An open-backed sheet steel mast, 244 mm wide and 124 deep inside, needs its top closed and its section held in shape. The same part takes two rubber end buffers, 30 across and 30 high, with M6 studs cut to 4, against which the lift carriage may push up with 2,400 N in all. Taking the mast's inner front face, centreline and top edge as datum, the buffers hang at 62 back and ±98. The carriage meets them with its plastic sliders, which reach to within 0.5 of the mast's sides. The mast has 9 mm holes in its sides at 24 and 100 back, and screws for the rear lips and a cover strip come in from behind at ±100 (M6) and ±40 (M6), all 19 below the top. It must come off for service. 300 a year, indoors.

The cap has to tie three walls together, so it is a tray turned upside down: a 4 mm S235 plate, laser cut, with flanges folded down on the left, right and rear. They are 31 deep, which puts the screw line 19 below the top with metal all round it. The front needs no flange, and the plate stops 0.5 short of the wall there.

The side flanges lie against the mast and carry the buffers' push. Four M8 screws share it, 600 N each. The buffers sit 24 from the side walls, so the force has a short way to the flanges. Their studs go into M6 threads in the plate. The buffers end 34 below the top, only 3 lower than the flanges. At 1,200 N each they would give about 10, so the sliders land on the flanges' edges first: only the first 3 are soft, and the flanges take the rest to the same four screws.

The rear flange has four 8.7 mm holes for pressed-in M6 nuts, since nobody can hold a loose nut inside. For the same reason the side flanges have four M8 weld nuts (DIN 929) on their inner faces. The holes there are 10.5, since the 9 mm that clears a screw is 1.5 too small for the nuts' centring collars. The flanges stop short of each other at the corners, so the three bends need no corner welds.

CAD program (OpenSCAD, mm):

```openscad
/*
Mast cap. Sits inside the mast's top; z = 0 on its upper face, level with the mast's top edge.
x runs to the rear, and x = 0 lies 9 behind the mast's inner front face; y = 0 on the centreline.
Heights in the constants count from the floor.
*/

$fn = 96;

MAST_FRONT = -12;
MAST_REAR = 118;
MAST_HALF = 125;
MAST_T = 3;
MAST_TOP = 2224;
MAST_X = (MAST_FRONT + MAST_REAR) / 2;
CAP_SIDE_X = [15, 91];
CAP_REAR_Y = [-100, -40, 40, 100];
CAP_SCREW_Z = 2205;
CAP_H = 31;
CAP_T = 4;
BUFFER_Y = 98;
WELD_NUT_HOLE = 10.5;  // takes the centring collar of a DIN 929 M8 weld nut
CLINCH_HOLE = 8.7;  // M6
SIDES = [-1, 1];

MAST_IN = MAST_HALF - MAST_T;

t = CAP_T;
front = MAST_FRONT + MAST_T + 0.5;
rear = MAST_REAR - MAST_T;
screw_z = CAP_SCREW_Z - MAST_TOP;

function arc(centre, r, from, to, steps = 24) =
    [for (i = [0 : steps])
        let (a = from + (to - from) * i / steps)
        centre + r * [cos(a), sin(a)]];

// The section of a sheet bent down at its right end, with its outer corner at the origin.
module folded(reach, h, t, radius) {
    centre = [-t - radius, -t - radius];
    polygon(concat(
        [[-reach, 0]],
        arc(centre, radius + t, 90, 0),
        [[0, -h], [-t, -h]],
        arc(centre, radius, 0, 90),
        [[-reach, -t]]
    ));
}

// A hole that starts just above its place and runs against its z.
module drilled(d, depth) {
    translate([0, 0, -depth])
        cylinder(d = d, h = depth + 1);
}

difference() {
    union() {
        // top with the side flanges
        translate([front + 4, 0, 0])
            rotate([90, 0, 90])
                linear_extrude(rear - front - 4 - 2.5 * t)
                    for (side = [0, 1])
                        mirror([side, 0])
                            translate([MAST_IN, 0])
                                folded(MAST_IN + 1, CAP_H, t, t);

        // top with the rear flange
        rotate([90, 0, 0])
            linear_extrude(2 * (MAST_IN - 2.5 * t), center = true)
                translate([rear, 0])
                    folded(rear - front, CAP_H, t, t);
    }

    // side screws
    for (side = SIDES, x = CAP_SIDE_X)
        translate([x, side * MAST_HALF, screw_z])
            rotate([-90 * side, 0, 0])
                drilled(WELD_NUT_HOLE, 2 * t + 1);

    // rear screws
    for (y = CAP_REAR_Y)
        translate([MAST_REAR, y, screw_z])
            rotate([0, 90, 0])
                drilled(CLINCH_HOLE, 2 * t + 1);

    // buffers
    for (side = SIDES)
        translate([MAST_X, side * BUFFER_Y, 0])
            drilled(6, t + 1);
}
```
